A vacuum gripper on a robot arm needs a bar that carries two suction cups and feeds them both from one hose. With x along the bar and y across it, two columns with M5 threads, 12 deep, meet it at x = ±37, y = −10. On the same side a straight G1/8 hose fitting, with 6 mm of thread, enters at x = −64, y = 0. The cups leave from the opposite side at x = ±52, y = 0, each with a G1/8 thread 7.5 mm long and up to 24 N of pull. It works in a print shop and is wiped with alcohol; 2,500 are needed a year.

The loads are small, so the threads and the air path set the size. Flat 6061 bar of 30 × 20 mm is sawn to 164 and needs no milling to shape.

One 6.8 mm hole runs the whole length on the cups' line and joins all three ports. That is also the core size for M8, so the same drill prepares the threads of the two end plugs. It comes from both ends, 82 mm each.

The G1/8 threads are 9 mm deep and their cores 11, which opens them into the channel. The hose's port and the nearer cup's lie only 12 mm apart but enter from opposite faces, and their cores stay 3.2 mm apart, joined only by the channel.

The column screws pass through at y = −10 and miss the channel by 3.8 mm. The bar is therefore set 5 mm off the cups' line, which leaves 7 mm outside those holes.

The part in build123d (millimetres):

```python
"""Cup bar. Carries the cups."""

from build123d import *

CLEAR = {2.5: 2.9, 3: 3.4, 4: 4.5, 5: 5.5, 6: 6.6}
COLUMN_X = 37
COLUMN_Y = -10
COLUMN_M = 5
BAR_LENGTH, BAR_WIDTH, BAR, CUP_X, CHANNEL, CHANNEL_PLUG, PLUG_DEPTH = 164, 30, 20, 52, 6.8, 8, 10
G18 = 9.73
G18_CORE = 8.8
G18_DEPTH = 9
EJECTOR_X = -64
UP, DOWN = (Align.CENTER, Align.CENTER, Align.MIN), (Align.CENTER, Align.CENTER, Align.MAX)
FLIP = Rot(180, 0, 0)


def holes(places, d, depth, frame=Location()):
    """Flat-bottomed holes that run down the frame's z from the places."""
    with Locations(*[frame * Pos(p) for p in places]):
        Cylinder(d / 2, depth, align=DOWN, mode=Mode.SUBTRACT)


def sideways(x=0, y=0, z=0):
    """A frame whose z is the parent's x, and whose x is the parent's z."""
    return Plane((x, y, z), (0, 0, 1), (1, 0, 0)).location


COLUMNS = [(COLUMN_X, COLUMN_Y, 0), (-COLUMN_X, COLUMN_Y, 0)]
CUPS = [(CUP_X, 0, BAR), (-CUP_X, 0, BAR)]
BAR_SCREWS = [(x, y, BAR) for x, y, _ in COLUMNS]
CHANNEL_ENDS = [Rot(0, 0, a) * sideways(BAR_LENGTH / 2, 0, BAR / 2) for a in (0, 180)]

with BuildPart() as piece:
    with Locations((0, COLUMN_Y / 2, 0)):
        Box(BAR_LENGTH, BAR_WIDTH, BAR, align=UP)
    holes([(0, 0, 0)], CHANNEL, BAR_LENGTH, CHANNEL_ENDS[0])
    for frame in CHANNEL_ENDS:
        holes([(0, 0, 0)], CHANNEL_PLUG, PLUG_DEPTH, frame)
    holes(BAR_SCREWS, CLEAR[COLUMN_M], BAR)
    for d, depth in ((G18, G18_DEPTH), (G18_CORE, G18_DEPTH + 2)):
        holes(CUPS, d, depth)
        holes([(EJECTOR_X, 0, 0)], d, depth, FLIP)

result = piece.part
```
